A wheelbarrow's two feet splay outwards, and a full load tries to spread them. Design the part that ties them together and to the crossbar under the back of the tray.

- Datum: the ground under the wheel's axle, sizes in mm.
- Feet: 32 diameter steel tube, bent to a U of 85 centre-line radius. Attach on the inside of the bend, at points whose tube axis is 530 behind, 237 either side and 21 high.
- Crossbar: a flat, almost upright steel face, 664 behind at a height of 304. Only a narrow band about that height is free.
- Each foot carries up to 525 N. Its legs lean out by up to 0.35 in 1, so each foot pushes outwards with up to 185 N.
- Feet stand in puddles and wet mortar.
- 50,000 a year, painted together with the frame.

The tie has to reach from ground level up to the crossbar, so I make it an inverted U: a short crown against the crossbar's face and two legs down to the feet. With the crown held, 185 N at a foot acts about 294 mm from its line. That is 54 Nm, or 145 MPa in a 20 x 1.5 tube with a section modulus of 375 mm³. S355 takes it with margin.

Two bends of 50 mm radius leave about 90 mm of straight crown to weld along the free band.

The ends are pressed flat over 16 mm, so they need no notching to meet the round feet, and each flat is turned 10° about its leg. They stop 16.3 mm from the foot's axis, which leaves a 0.3 mm gap to weld at the middle of the flat. The foot curves, so one corner just touches it and the other end of the flat stands up to 1.6 mm off. Water would collect at the bottom, so each leg has a 3 mm hole on its underside. It also vents the weld. The hole sits 20 mm from the leg's end, where the taper has just begun to open. In the round tube, 28 mm above the flat, it would leave about 3 ml of water below it in the taper; here about 0.1 ml stays, in the rear corner. It is drilled after the end is pressed, so that it stays round.

CAD program (CadQuery, mm):

```python
"""Leg brace, drawn in its own plane, which leans back in the barrow.

The origin lies midway between the two attachment points on the feet's axes; x runs across the barrow and y up to the crown.
"""

import math
import cadquery as cq

HEAVY_T = 4  # flat bar between the tray and the main tube
DECK_SLOPE = 6.5
DECK = cq.Location((-659, 0, 344)) * cq.Location((0, 0, 0), (0, 1, 0), DECK_SLOPE)
TUBE_D = 32
TUBE_BEND_R = 85
RAIL_DEPTH = TUBE_D / 2 + HEAVY_T


def on_deck(x, y, z):
    return cq.Vector((DECK * cq.Location((x, y, z))).toTuple()[0])


def bend_ends(before, corner, after, radius):
    """The points where a bend of the given radius meets the two straights."""
    back, ahead = (before - corner).normalized(), (after - corner).normalized()
    setback = radius / math.tan(back.getAngle(ahead) / 2)
    return corner + back * setback, corner + ahead * setback


HIP = cq.Vector(-685, 199, 312)
FOOT = cq.Vector(-577, 303, -189)
KNEE = on_deck(272, 133, -RAIL_DEPTH)
FOOT_ENDS = bend_ends(HIP, FOOT, KNEE, TUBE_BEND_R)
FOOT_ARC = cq.Edge.makeTangentArc(FOOT_ENDS[0], FOOT - HIP, FOOT_ENDS[1])
BRACE_D, BRACE_WALL, BRACE_BEND_R = 20, 1.5, 50
FLAT_L = 16
FLAT_W = math.pi * (BRACE_D - BRACE_WALL) / 2 + BRACE_WALL
FLAT_RUN = 1.2 * BRACE_D  # from flat to round
LEG_BRACE = dict(root=FOOT_ARC.positionAt(0.65), shoulder=on_deck(BRACE_D / 2, 75, -40), short=16.3)
LEG_BRACE_TWIST = 10
DRAIN_D, DRAIN_AT = 3, FLAT_L + 4  # low in the taper, under the foot of each leg: it vents the weld and lets water out


def bent_tube(corners, radius, d, wall):
    path = cq.Workplane("XY").moveTo(corners[0].x, corners[0].y)
    for before, corner, after in zip(corners, corners[1:], corners[2:]):
        a, b = bend_ends(before, corner, after, radius)
        path = path.lineTo(a.x, a.y).tangentArcPoint((b.x, b.y), relative=False)
    path = path.lineTo(corners[-1].x, corners[-1].y).wire()
    return (
        cq.Workplane(cq.Plane(corners[0], (0, 0, 1), corners[1] - corners[0]))
        .circle(d / 2)
        .circle(d / 2 - wall)
        .sweep(path)
    )


def arch_corners(root, shoulder, short):
    """The centre line in the arch's own plane; each end stops short of its root."""
    rise = math.hypot(shoulder.x - root.x, shoulder.z - root.z)
    top, foot = cq.Vector(shoulder.y, rise), cq.Vector(root.y, 0)
    end = foot + (top - foot).normalized() * short
    return [cq.Vector(-end.x, end.y), cq.Vector(-top.x, top.y), top, end]


corners = arch_corners(**LEG_BRACE)
twist = LEG_BRACE_TWIST

leg = (corners[1] - corners[0]).normalized()
end = cq.Plane(corners[0], (0, 0, 1), leg).rotated((0, 0, -twist))
start = corners[0] + leg * (FLAT_L + FLAT_RUN)


def flat_to_round(inset):
    r = max(2 * (BRACE_WALL - inset), 0.2) / 2
    a = FLAT_W / 2 - inset - r
    return (
        cq.Workplane(end)
        .workplane(offset=FLAT_L)
        .moveTo(a, -r)
        .threePointArc((a + r, 0), (a, r))
        .lineTo(-a, r)
        .threePointArc((-a - r, 0), (-a, -r))
        .close()
        .workplane(offset=FLAT_RUN)
        .circle(BRACE_D / 2 - inset)
        .loft()
    )


flat = (
    cq.Workplane(end)
    .slot2D(FLAT_W, 2 * BRACE_WALL)
    .extrude(FLAT_L)
    .union(flat_to_round(0))
    .cut(flat_to_round(BRACE_WALL))
)
tube = bent_tube([start, *corners[1:3], cq.Vector(-start.x, start.y)], BRACE_BEND_R, BRACE_D, BRACE_WALL)
drain = (
    cq.Workplane(cq.Plane(corners[0] + leg * DRAIN_AT, (0, 0, 1), (leg.y, -leg.x, 0)))
    .circle(DRAIN_D / 2)
    .extrude(BRACE_D)
)

result = flat.union(flat.mirror("YZ")).union(tube).cut(drain).cut(drain.mirror("YZ"))
```
